Two upright cheeks carry a 2.4 kg camera head on an axis 151 mm above a turning flange. This part ties the cheeks to that flange.

Measured from its underside and centre: the flange has a Ø20 mm spigot 2 mm high, and four M5 screws coming up on 30 mm fore and aft by 36 mm across. The cheeks' inner faces stand 48 mm apart and are 40 mm wide. Each is held by two M5 screws 24 mm apart at 23 mm height, and by a Ø4 mm dowel at 10 mm height, 5 mm ahead on the left and behind on the right. The tilt motor's plate hangs between them from 36 mm up. Two cable saddles take one M3 screw each: on top 6 mm forward, and at the rear 27 mm up. Allow for a 50 N push at the axis. One a year.

The cheeks must stand parallel and exactly 48 mm apart, so I mill one solid block, 40 × 48 × 32 mm, and let its two side faces set the gap. In 6061-T6 it weighs about 0.16 kg.

A Ø20 bore, 2.5 mm deep, centres it on the spigot and leaves 0.5 mm above the spigot's top. The base threads are 10 mm deep. A 50 N push at 151 mm height gives 7.6 N·m; with the far screw pair 35 mm from the tipping edge, each screw takes about 110 N.

The height of 32 mm leaves 6.5 mm of metal above the cheek threads, and the block stays below the motor's plate. Each side has two M5 threads 12 mm deep and a dowel hole 0.02 mm under size. The dowel stays in the block when a cheek is removed.

Two M3 threads, 7 mm deep, take the saddles, one on top and one at the rear, so the cables cross between the cheeks.

The model, in CadQuery:

```python
"""Foot block. Its underside lies at z = 194, centred on the z axis; +x is forward and +y left."""

import cadquery as cq

BOTH = (-1, 1)

PITCH = {2: 0.4, 3: 0.5, 4: 0.7, 5: 0.8}
LEAD = 0.4  # lead-in of the spigot's bore and the dowel holes
GRIP = 0.02  # interference of the dowels
DOWEL_D = 4
FLANGE_Z = 194
RECESS = 2
COLUMN_X = 20
CHEEK_IN = 24
BLOCK_Z = 226
SPIGOT_D = 20
BLOCK_SCREWS = [(a * 15, b * 18) for a in BOTH for b in BOTH]
CHEEK_SCREWS = [(s * 12, 217) for s in BOTH]
CHEEK_DOWEL = (-5, 204)
CLAMP_SCREW = (-7, 0)

# The normals point out of the faces.
UNDERSIDE = cq.Workplane(cq.Plane((0, 0, FLANGE_Z), (1, 0, 0), (0, 0, -1)))
SIDES = [cq.Workplane(cq.Plane((0, s * CHEEK_IN, 0), (-s, 0, 0), (0, s, 0))) for s in BOTH]
COLUMN_CLAMPS = [
    cq.Workplane(cq.Plane((13, 0, BLOCK_Z), (1, 0, 0), (0, 0, 1))),
    cq.Workplane(cq.Plane((-COLUMN_X, 0, 214), (0, 0, -1), (-1, 0, 0))),
]


def tapped(body, face, points, size, depth):
    """A blind thread, with its core hole three pitches deeper."""
    return (
        body.copyWorkplane(face)
        .pushPoints(points)
        .cboreHole(size - PITCH[size], size, depth, depth + 3 * PITCH[size])
    )


foot = (
    cq.Workplane("XY", origin=(0, 0, FLANGE_Z))
    .box(2 * COLUMN_X, 2 * CHEEK_IN, BLOCK_Z - FLANGE_Z, centered=(True, True, False))
    .copyWorkplane(UNDERSIDE)
    .pushPoints([(0, 0)])
    .hole(SPIGOT_D, RECESS + 0.5)
    .faces("<Z")
    .edges("%CIRCLE")
    .chamfer(LEAD)
)

for clamp in COLUMN_CLAMPS:
    foot = tapped(foot, clamp, [CLAMP_SCREW], 3, 7)

foot = tapped(foot, UNDERSIDE, BLOCK_SCREWS, 5, 10)

for side in SIDES:
    foot = tapped(foot, side, CHEEK_SCREWS, 5, 12)
    foot = (
        foot.copyWorkplane(side)
        .pushPoints([CHEEK_DOWEL])
        .cskHole(DOWEL_D - GRIP, DOWEL_D - GRIP + 2 * LEAD, 90, 7)
    )

result = foot
```
